- One of two uprights on an instrument's front that carry a removable shelf at either of two heights. Datum: z = 0 at the bench, x = 0 on the screws' line, y = 0 at the tower's face, front negative; mm.
- Tower: flat pad at y = -1, from x = -7 to 7, up to z = 193. M4 nuts behind it at z = 127.5 and 169.
- Shelf's crossbar: 35 high, flat back at y = -15, held by one M4 thumb screw that reaches 8 past its back. The screw is at z = 180 or 156, 13 below the bar's top. The bar must seat flat at both heights.
- A waste trough hangs from the tower. Its ear lies over the upright, from z = 198.5 up; its body ends beside it at x = -14.5 and reaches down to z = 182.
- Load: about 0.2 N·m forward tipping from shelf and plate.
- Splashes of buffer; 1,000 a year.

This is a short spacer with four holes, so it is sawn from 6061 flat bar and drilled in a jig. Anodising protects it from buffer. A moulded post would need inserts for the thumb screws, which are turned often.

The bar is 14 mm deep, from the pad to the crossbar's back, and 10 mm wide. It runs from z = 121 to 192. The lower end supports the crossbar's full height in its low position, where the bar ends at 134.

Two M4 screws fix the rail to the tower. The crossbar covers the upper one, so it is countersunk, 8.6 mm across, and its head lies under the face. The lower one is made the same.

The two M4 threads for the thumb screw go right through, which is easier to tap than a blind hole. Tipping loads the screw lightly: 200 N·mm over the 22 mm down to the crossbar's lower edge is 9 N.

The part in build123d (millimetres):

```python
"""Right rail. z = 0 is its lower end, 121 above the bench; y = 0 is its front, 15 before the tower's face; x = 0 is the screws' line."""

from build123d import *

M4_HOLE = 4.5
RAIL_AXES, RAIL_X, RAIL_D, RAIL_Z = (-126.5, 136), ((-131.5, -117.5), (131, 141)), 14, (121, 192)
RAIL_SCREW_Z = (127.5, 169)
SHELF_KNOB_Z = 180
LOW_KNOB_Z = 156
COUNTERSINK = {3: 6.5, 4: 8.6}
FRONT = (0, -1, 0)


def middle(pair):
    return (pair[0] + pair[1]) / 2


def span(pair):
    return pair[1] - pair[0]


def facing(way, *at):
    """The place at a point whose z points that way."""
    return Plane(at, (0, 1, 0) if way[0] else (1, 0, 0), way).location


def oblong(xs, ys, radius=0):
    """A rectangle between two x and two y."""
    with BuildSketch(mode=Mode.PRIVATE) as s:
        with Locations((middle(xs), middle(ys))):
            RectangleRounded(span(xs), span(ys), radius) if radius else Rectangle(span(xs), span(ys))
    return s.sketch


RAIL_TAPS = [z - RAIL_Z[0] for z in (SHELF_KNOB_Z, LOW_KNOB_Z)]
side = 1

with BuildPart() as p:
    extrude(oblong([x - RAIL_AXES[side] for x in RAIL_X[side]], (0, RAIL_D)), amount=span(RAIL_Z))
    with Locations(*[facing(FRONT, 0, 0, z - RAIL_Z[0]) for z in RAIL_SCREW_Z]):
        CounterSinkHole(M4_HOLE / 2, COUNTERSINK[4] / 2, RAIL_D, 90)
    with Locations(*[facing(FRONT, 0, 0, z) for z in RAIL_TAPS]):
        Hole(2, RAIL_D)

result = p.part
```
